- Holds three wound choke rings in poured resin and leads their 35 W into a housing's back wall. Two per inverter, 60,000 a year.
- Datum: centre of its seat on that wall; mm.
- Each ring is 82 across and 38 thick, with its outer edges rounded by 7. They stand on edge at x −40, 0 and 40 on a soft pad 3 thick, which they dent by 0.6.
- A 0.5 mm insulating liner goes between rings and sides. The resin covers the rings by 3.
- The wall has four 7 mm holes for M5 fixings, at (±40, 29), (40, −34) and (−40, −11); x is reversed for the second one.
- Room: 130 in x, 94 in y. A lid lies 111 from the seat, and a lead bundle 15 thick passes beneath it.
- Filled, it weighs about 3.9 kg and sees 10 g in transport.
- Liquid resin must not leak out.

It must hold liquid, conduct heat and sit flat, so I draw a seamless can from 1.5 mm aluminium 5052. At 60,000 a year the drawing tools pay, and there is no weld to leak.

The can is 128 x 90 x 92. Inside, 125 x 87 leaves 3 mm beyond the row of rings and liner at each end, and 2 mm at each side. In height, the floor, the dented pad and the rings reach 85.9. Resin to 89 covers them, and 3 mm of rim remains against spilling.

Upright corners have a 13 mm radius and the floor's edge 6 mm, to help the metal flow. The end rings' rounded edges still clear the liner in the upright corners by 1.8 mm; square edges would not. It is a deep draw for its width, so it takes several stages with annealing between them. The floor stays flat over 116 x 78. That covers all four fixing points, so studs can be welded on without piercing the can.

The model, in build123d:

```python
"""Choke pot. A deep-drawn can for three chokes, bedded on the housing's back wall in thermal paste"""

from build123d import *

POT = (128, 90, 92)
POT_T = 1.5
POT_R = 13
POT_BEND = 6


def pot_body(inset):
    w, h, depth = POT
    with BuildPart() as p:
        with BuildSketch(Plane.XY.offset(inset)):
            RectangleRounded(w - 2 * inset, h - 2 * inset, POT_R - inset)
        extrude(amount=depth - inset)
        fillet(p.edges().group_by(Axis.Z)[0], POT_BEND - inset)
    return p.part


with BuildPart() as p:
    add(pot_body(0))
    add(pot_body(POT_T), mode=Mode.SUBTRACT)

result = p.part
```
